- Guides the lower end of an upright ball screw sideways while leaving it free to grow lengthwise. The screw is held 291 mm higher up, so no thrust arrives here.
- Heights are from the screw's lower shoulder, other positions from its axis.
- Bearing: 26 mm outside, 8 mm wide, just below the shoulder. A circlip under it, 13.4 mm across, keeps it on the screw, which ends 11 mm down.
- The housing is pushed over the bearing from below.
- Seat in the slide's body: a pocket 2 mm deep, floor 27 mm behind the axis, 116 mm wide with 6 mm corner radii, from 16.05 mm down to 0.05 mm up. Two M6 threads lie 39 mm to each side, 8 mm down.
- A table moves past 26 mm in front.
- Clean room; 24 pieces a year.

Because the screw is fixed at its upper end, this bearing must slide. If it were clamped too, the screw's growth would load both bearings.

The 26 mm seat is 8.5 mm deep for a ring 8 mm wide, and open above. That leaves 0.5 mm below the ring. A steel screw 50 K warmer would grow 291 x 0.000012 x 50 = 0.17 mm, so the ring never reaches the floor. With no thrust to hold, the seat needs no cap. Under it a 22 mm hole clears the circlip and the screw's end.

I mill the part from 6061-T6 and bore the seat with the outline, so that it stands true to the back. The 100 mm foot is 16 mm high and drops into the pocket with 0.1 mm of play. In front of the axis the part is 44 mm wide, which leaves room for the two M6 heads, and it stops 5 mm before the table.

CAD program (CadQuery, mm):

```python
"""Lower bearing housing."""

import cadquery as cq

CLEARANCE = {3: 3.4, 4: 4.5, 5: 5.5, 6: 6.6, 8: 9, 10: 11, 12: 13.5, 16: 17.5}
LEAD_IN = 1
SCREW_X = 65
CHANNEL_X = 40
LOWER_BEARING = (10, 26, 8)
HOUSING_W = 100
HOUSING_Y = (-39, 39)
LOWER_HOUSING_Z = (-16, 0)
HOUSING_CROWN = (21, 44)
HOUSING_SEAT = 2
HOUSING_SCREW_Z = (-8, 7)
SHOULDER_R = 6.5


def tee(levels, wide, narrow):
    """An outline that steps in from its foot to its tip along x."""
    foot, shoulder, tip = levels
    half = [(foot, wide / 2), (shoulder, wide / 2), (shoulder, narrow / 2), (tip, narrow / 2)]
    return half + [(x, -y) for x, y in half[::-1]]


def bearing_housing(z, screw_z):
    floor = CHANNEL_X - HOUSING_SEAT - SCREW_X
    low, high = z
    crown = HOUSING_CROWN[1] / 2
    shoulders = cq.selectors.BoxSelector((-1, -crown - 1, low), (1, crown + 1, high))
    return (
        cq.Workplane("XY", origin=(0, 0, low))
        .polyline(tee((floor, 0, HOUSING_CROWN[0]), HOUSING_W, HOUSING_CROWN[1]))
        .close()
        .extrude(high - low)
        # the cutter's radius at the shoulders
        .edges("|Z")
        .edges(shoulders)
        .fillet(SHOULDER_R)
        # clearance holes
        .copyWorkplane(cq.Workplane("YZ"))
        .pushPoints([(y, screw_z) for y in HOUSING_Y])
        .hole(CLEARANCE[6], -floor)
    )


result = (
    bearing_housing(LOWER_HOUSING_Z, HOUSING_SCREW_Z[0])
    .copyWorkplane(cq.Workplane("XY"))
    .cboreHole(22, LOWER_BEARING[1], LOWER_BEARING[2] + 0.5)  # the ring floats as the screw grows
    # a 45 degree chamfer at the mouth of the bore
    .faces(">Z")
    .edges("%CIRCLE")
    .edges(cq.selectors.BoxSelector((-14, -14, -1), (14, 14, 1), boundingbox=True))
    .chamfer(LEAD_IN)
)
```
